This housing carries a robot's bending wrist joint and the gears that drive it. All of it must stay on the right, as hoses pass on the left. Datum: the wrist centre; x forward, y left, z up.

The joint turns about y. Its two 50 × 65 × 7 bearings fill y −61 to −75, held by an 88 mm retainer ending at y −55. Beyond them two ring gears, up to 86 mm across, run in grease and go in from the right, as far out as y −120.

Two pinion shafts come from the rear at y −95, z 24 and y −97.5, z −16. Each has 37 mm bearings in a stack 72 mm deep from x −120. There the housing meets a motor plate, y −18 to −130 and z ±52, with two 4 mm dowels at y −26, z ±42.

The joint peaks at 55 N m; 10 kg hangs up to 200 mm from the datum. Dust and splashes. 1,500 a year.

With support from the right only, the load's centre lies at most 68 + 200 = 268 mm from the middle of the bearing pair, which takes up to 98 × 0.268 = 26 N m of tilt. The housing is sand-cast in A356 round one core, gear room up and parted through the upper pinion's axis, with 1.2° of draft.

The gear room is bored to 89 mm from the right, which clears the rings by 1.5 mm, and six M3 threads round it take a cover. From the left, one stepped bore holds both joint bearings and the retainer. They are cut in one holding, so they share an axis.

The pinion bores run 72 mm deep from the rear face. Their centres are 40.1 mm apart, so 3.1 mm of metal remains between them. The rear flange is 10 mm thick under the inner screws' heads and takes the dowels and M6 screws. Threaded ports above and below let grease in and out.

CAD program (build123d, mm):

```python
"""Wrist housing."""

import math
from collections import namedtuple
from build123d import *

def level(z, x=0, y=0):
    """A face with u = X and v = Y that looks up."""
    return Plane((x, y, z), (1, 0, 0), (0, 0, 1))


def side(y, x=0, z=0):
    """A face with u = X and v = Z that looks to the right."""
    return Plane((x, y, z), (1, 0, 0), (0, -1, 0))


def cross(x, y=0, z=0):
    """A face with u = Y and v = Z that looks forward."""
    return Plane((x, y, z), (0, 1, 0), (1, 0, 0))


def at_spot(face, spot):
    return Plane(face.from_local_coords(spot), face.x_dir, face.z_dir)


def on(face, way=1, turn=0):
    """The place of a piece that stands on a face."""
    return face.location * Rot(0, 0, turn) * Rot(90 - 90 * way, 0, 0)


def polar(radius, angle, centre=(0, 0)):
    return centre[0] + radius * math.cos(math.radians(angle)), centre[1] + radius * math.sin(math.radians(angle))


def bolt_circle(diameter, count, start=0):
    return [polar(diameter / 2, start + 360 * k / count) for k in range(count)]


def oblong(u0, u1, v0, v1, radius=0):
    return [(u0, v0, radius), (u1, v0, radius), (u1, v1, radius), (u0, v1, radius)]


def grid(us, vs):
    return [(u, v) for u in us for v in vs]


Holes = namedtuple("Holes", "face way spots d depth kind pitch", defaults=[None])  # through, flat, ream, ream fully, tap, tap through
Seat = namedtuple("Seat", "face way steps cored", defaults=[0])  # steps: (diameter, depth), and "fit" if finely bored
Spigot = namedtuple("Spigot", "face way steps cast")  # steps: (diameter, depth) from the end of a cast boss
Facing = namedtuple("Facing", "face way outline free", defaults=[True])  # free: nothing stands beside it
Pocket = namedtuple("Pocket", "face way outline depth")
PITCH = {3: 0.5, 4: 0.7, 5: 0.8, 6: 1, 8: 1.25, 10: 1.5, 12: 1.75, 16: 2}
CLEARANCE = {3: 3.4, 4: 4.5, 5: 5.5, 6: 6.6, 8: 9, 10: 11, 12: 13.5, 16: 18}
CAP_HEAD = {3: (5.5, 2.5), 4: (7, 3), 5: (8.5, 4), 6: (10, 5), 8: (13, 6), 10: (16, 8), 12: (18, 10), 16: (24, 14)}  # ISO 4762: head, key


class Screws(namedtuple("Screws", "d length grip face way spots button", defaults=[False])):
    """A pattern of screws. Their thread begins at face, and their heads bear grip away from it."""

    def tapped(self, face=None, way=None, through=0):
        depth = through or math.ceil(self.length - self.grip + 1.5 * PITCH[self.d])
        return Holes(face or self.face, way or self.way, self.spots, self.d, depth, "tap through" if through else "tap")

    def clear(self, face=None, way=None):
        face, way = face or self.face, way or self.way
        return Holes(face.offset(way * self.grip), way, self.spots, CLEARANCE[self.d], self.grip, "through")

    def sunk(self, depth, face=None, way=None):
        face, way = face or self.face, way or self.way
        return Holes(face.offset(way * (self.grip + depth)), way, self.spots, math.floor(CAP_HEAD[self.d][0] + 1), depth, "flat")

    def cut(self):
        return [(*spot, CLEARANCE[self.d]) for spot in self.spots]

    def places(self):
        return [self.face.location * on(level(self.way * self.grip, *spot), self.way) for spot in self.spots]


FOREARM_LENGTH = 640
STOCK = 2.5  # on the cast faces that are machined
LEAD_IN = 0.5
TIGHT = 0.02  # off a seat that grips a dowel or a large bearing, M6; half of it for a small one
PROUD = 0.5  # the gap under a retainer, so that its screws squeeze the bearing's ring
DRAFT = 1.2  # degrees, on the deep castings
GASKET = 0.8
CENTRE = [(0, 0)]
J5_BEARING = (50, 65, 7)
SHAFT_BEARING = (12, 37, 12)
SHAFT_SEAT_D = SHAFT_BEARING[1] - TIGHT / 2


def zero_hole(face, way=1):
    """One of a pair that stands in line across a joint at its zero, and takes the two pins of the mastering gauge"""
    return Holes(face, way, CENTRE, 3, 4, "ream fully")


PLUG_D, PLUG_PITCH, PLUG_LENGTH = 8, 1, 8  # DIN 906 plug, drawn without its taper
KEEPER_THICKNESS = 3
HYPOID_TOOTH = 2
FOREARM_END = 496
FLANGE_INNER, FLANGE_OUTER, FLANGE_THICKNESS = -18, -130, 10
WRIST_FLANGE = [(FLANGE_INNER, -52, 3), (FLANGE_INNER, 52, 3), (FLANGE_OUTER, 52, 8), (FLANGE_OUTER, -52, 8)]
NOSE_BACK = -120
MOTOR_PLATE = FOREARM_LENGTH + NOSE_BACK - FOREARM_END
WRIST_INNER_SCREWS = Screws(6, 45, MOTOR_PLATE + FLANGE_THICKNESS, cross(FOREARM_END), 1, [(FLANGE_INNER - 6, z) for z in (-17, 17)])
WRIST_OUTER_SCREWS = Screws(6, 45, MOTOR_PLATE + FLANGE_THICKNESS, cross(NOSE_BACK), -1, [(FLANGE_OUTER + 6.5, z) for z in (-41, 41)])
DOWEL_D = 4
WRIST_DOWELS = [(-26, z) for z in (-42, 42)]
PINION_Y = -95
J6_PINION_Y = PINION_Y - HYPOID_TOOTH - 0.5  # each pinion's teeth pass clear of the other's ring
PINION_SPOTS = [(PINION_Y, 24), (J6_PINION_Y, -16)]
MOTOR_PLATE_SCREWS = Screws(5, 25, 17, cross(NOSE_BACK), -1, [(-40, z) for z in (-32, 32)])
KEEPER_SCREWS = Screws(4, 12, KEEPER_THICKNESS, cross(NOSE_BACK), -1, grid((PINION_Y - 15, PINION_Y + 15), (-36, 4, 42)), button=True)
PINION_BORE = 72
NOSE_INNER, NOSE_OUTER, NOSE_FLOOR, NOSE_HALF = -55, -120, -78, 52
NOSE_PARTING = side(PINION_Y)
NOSE_OUTLINE = [(x, s * z, radius) for s in (-1, 1) for x, z, radius in ((NOSE_BACK + 2, 51.5, 0), (-60, 49, 100), (-10, NOSE_HALF, 0), (NOSE_HALF, NOSE_HALF, NOSE_HALF))[::-s]]
NOSE_FLANGE = oblong(NOSE_BACK - STOCK - 1, NOSE_BACK + FLANGE_THICKNESS + STOCK + 0.5, -53, 53, 3)
NOSE_ROOM_D = 89
NOSE_POCKET = oblong(-72, -60, -42, 42, 5)  # cored for lightness, and the gear room's air space
J5_BEARING_Y = (-61, -68)
J5_RETAINER_D = 88
J5_RETAINER_SCREWS = Screws(3, 10, PROUD + 2.5, side(J5_BEARING_Y[0] - PROUD), -1, bolt_circle(76, 8, 22.5))
NOSE_COVER_SCREWS = Screws(3, 10, GASKET + 3, side(NOSE_OUTER), 1, bolt_circle(95.5, 6), button=True)
NOSE_PLUGS = [Holes(level(way * NOSE_HALF, 0, -104), way, CENTRE, PLUG_D, PLUG_LENGTH, "tap through", PLUG_PITCH) for way in (1, -1)]  # grease in and out
NOSE_DRILLINGS = [*NOSE_PLUGS, zero_hole(level(NOSE_HALF, 0, -68))]
NOSE_CUTS = [
    Facing(side(NOSE_OUTER), 1, oblong(NOSE_BACK + 2 * FLANGE_THICKNESS + 2, 62, -62, 62, 10), free=False),
    Seat(side(NOSE_OUTER), 1, [(NOSE_ROOM_D, NOSE_FLOOR - NOSE_OUTER)], cored=82), NOSE_COVER_SCREWS.tapped(),
    Facing(side(NOSE_INNER), -1, oblong(NOSE_BACK + FLANGE_THICKNESS + STOCK, 62, -62, 62, 10), free=False),
    Seat(side(NOSE_INNER), -1, [(J5_RETAINER_D, NOSE_INNER - J5_BEARING_Y[0] + PROUD, "fit"), (J5_BEARING[1] - TIGHT, NOSE_INNER - J5_BEARING_Y[1] + J5_BEARING[2], "fit"),
                                (61, NOSE_INNER - NOSE_FLOOR + 1)], cored=55), J5_RETAINER_SCREWS.tapped(),
    Facing(cross(NOSE_BACK), -1, WRIST_FLANGE),
    *(Seat(cross(NOSE_BACK, *spot), -1, [(SHAFT_SEAT_D, PINION_BORE, "fit"), (20, 92)]) for spot in PINION_SPOTS),
    KEEPER_SCREWS.tapped(), WRIST_OUTER_SCREWS.tapped(), MOTOR_PLATE_SCREWS.tapped(through=FLANGE_THICKNESS + STOCK),
    Holes(cross(NOSE_BACK), -1, WRIST_DOWELS, DOWEL_D - TIGHT, 6, "ream"), Holes(cross(NOSE_BACK), -1, WRIST_INNER_SCREWS.spots, CLEARANCE[6], FLANGE_THICKNESS, "through"),
    Holes(cross(NOSE_BACK + FLANGE_THICKNESS + STOCK), 1, WRIST_INNER_SCREWS.spots, 14, STOCK, "flat")]


def segments(outline):
    """The lines (start, end) and arcs (start, end, centre, counterclockwise) of an outline."""
    corners = []
    for k, corner in enumerate(outline):
        before, here, after = (Vector(*c[:2]) for c in (outline[k - 1], corner, outline[(k + 1) % len(outline)]))
        radius = corner[2] if len(corner) > 2 else 0
        back, ahead = (before - here).normalized(), (after - here).normalized()
        half = math.acos(max(-1, min(1, back.dot(ahead)))) / 2
        if radius > 0:
            run = radius / math.tan(half)
            corners.append((here + back * run, here + ahead * run, here + (back + ahead).normalized() * (radius / math.sin(half)), back.cross(ahead).Z < 0))
        else:
            corners.append((here, here))
    found = []
    for corner, following in zip(corners, corners[1:] + corners[:1]):
        found += [s for s in (corner, (corner[1], following[0])) if (s[1] - s[0]).length > 1e-6]
    return found


def inset(outline, by):
    """The outline drawn in all round."""
    if not isinstance(outline, list):
        return outline - 2 * by
    points = [Vector(*c[:2]) for c in outline]
    hand = math.copysign(1, sum(a.cross(b).Z for a, b in zip(points, points[1:] + points[:1])))
    drawn = []
    for k, corner in enumerate(outline):
        a, b = (points[k] - points[k - 1]).normalized(), (points[(k + 1) % len(points)] - points[k]).normalized()
        point = points[k] + Vector(-a.Y - b.Y, a.X + b.X) * (hand * by / (1 + a.dot(b)))
        radius = corner[2] if len(corner) > 2 else 0
        drawn.append((point.X, point.Y, radius and max(radius - by * math.copysign(1, hand * a.cross(b).Z), 0)))
    return drawn


def sketch(outline, face=Plane.XY):
    with BuildSketch(face) as drawn:
        if isinstance(outline, list):
            with BuildLine():
                for start, end, *arc in segments(outline):
                    if arc:
                        ThreePointArc(start, arc[0] + ((start + end) / 2 - arc[0]).normalized() * (start - arc[0]).length, end)
                    else:
                        Line(start, end)
            make_face()
        else:
            Circle(outline / 2)
    return drawn.sketch


def pad(outline, face, height, mode=Mode.ADD):
    extrude(sketch(outline, face), abs(height), dir=face.z_dir * math.copysign(1, height), mode=mode)


def cushion(outline, face, height, radius, angle=0):
    """A pad whose far edges are rounded."""
    with BuildPart() as block:
        if angle:
            drafted(outline, face, height, angle=angle)
        else:
            pad(outline, face, height)
        fillet(block.edges().group_by(Axis(face.origin, face.z_dir * height))[-1], radius)
    add(block.part)


def blend(rows, mode=Mode.ADD, ruled=True):
    """A loft through (outline, face) rows."""
    loft([sketch(*row) for row in rows], ruled=ruled, mode=mode)


def drafted(outline, face, height, mode=Mode.ADD, angle=1.5):
    blend([(outline, face), (inset(outline, abs(height) * math.tan(math.radians(angle))), face.offset(height))], mode)


def parted(outline, parting, near, far, mode=Mode.ADD):
    """A block with draft on both sides of a parting face."""
    blend([(inset(outline, abs(height) * math.tan(math.radians(DRAFT))), parting.offset(height)) for height in (near, 0, far)], mode)


def turned(profile, face=Plane.XY, mode=Mode.ADD):
    section = Plane(face.origin, face.x_dir, -face.y_dir)
    revolve(sketch([(d / 2, z) for d, z in profile], section), Axis(face.origin, face.z_dir), mode=mode)


def drilled(holes):
    """The drill that opens these holes, and the depth of its full diameter."""
    pitch = holes.pitch or PITCH.get(holes.d)
    if holes.kind.startswith("tap"):
        return round(holes.d - pitch + 0.01, 1), holes.depth + 2 * pitch * (holes.kind == "tap")
    return (round(holes.d - 0.2, 1), holes.depth + (holes.kind == "ream")) if "ream" in holes.kind else (holes.d, holes.depth)


def cut_profile(cut):
    """What a round cut takes away, as (diameter, depth under its face)."""
    if isinstance(cut, Holes):
        drill, deep = drilled(cut)
        point = [(drill, cut.depth), (drill, deep), (0, deep + 0.3 * drill)] if cut.kind in ("tap", "ream", "ream fully") else [(0, cut.depth)]
        return [(0, 0), (cut.d, 0), (cut.d, cut.depth), *dict.fromkeys(point)]
    outside = isinstance(cut, Spigot)
    rim, top = cut.cast + 2 if outside else 0, 0
    profile = [(rim, 0)]
    for d, depth, *fit in cut.steps:
        profile += [(d + LEAD_IN * (-2 if outside else 2), top), (d, top + LEAD_IN)] if fit or outside else [(d, top)]
        profile.append((d, top := depth))
    return profile + [(rim, top)]


def machine(cuts):
    for cut in cuts:
        if isinstance(cut, Facing):
            pad(inset(cut.outline, -4 * cut.free), cut.face, cut.way * (STOCK + 2), Mode.SUBTRACT)
        elif isinstance(cut, Pocket):
            pad(cut.outline, cut.face, -cut.way * cut.depth, Mode.SUBTRACT)
        else:
            tool = make_round([(d, -cut.way * depth) for d, depth in cut_profile(cut)])
            add([at_spot(cut.face, spot).location * tool for spot in getattr(cut, "spots", CENTRE)], mode=Mode.SUBTRACT)


def make_round(profile, cuts=()):
    with BuildPart() as piece:
        turned(profile)
        machine(cuts)
    return piece.part


def nose_body():
    with BuildPart() as body:
        for y in (NOSE_OUTER - STOCK, NOSE_INNER + STOCK):
            cushion(NOSE_OUTLINE, NOSE_PARTING, PINION_Y - y, 4, DRAFT)
        parted(NOSE_FLANGE, NOSE_PARTING, PINION_Y - FLANGE_INNER, PINION_Y - FLANGE_OUTER)
        for _, z in WRIST_OUTER_SCREWS.spots:
            drafted(oblong(NOSE_BACK, NOSE_BACK + 2 * FLANGE_THICKNESS, z - 7, z + 7, 3), NOSE_PARTING, PINION_Y - FLANGE_OUTER, angle=DRAFT)
    return body.part


def nose_room():
    with BuildPart() as room:
        pad(82, side(NOSE_FLOOR - STOCK), 55)
        pad(55, side(NOSE_INNER + 15), 50)
        cushion(NOSE_POCKET, cross(NOSE_BACK - 20), 90, 4)
        for spot in PINION_SPOTS:
            turned([(0, -20), (31, -20), (31, PINION_BORE - 6), (14, PINION_BORE - STOCK), (14, -NOSE_BACK), (0, -NOSE_BACK)], cross(NOSE_BACK, *spot))
    return room.part


body = nose_body()
room = nose_room()
cuts = NOSE_CUTS + NOSE_DRILLINGS

with BuildPart() as piece:
    add(body)
    add(room, mode=Mode.SUBTRACT)
    machine(cuts)

result = piece.part
```
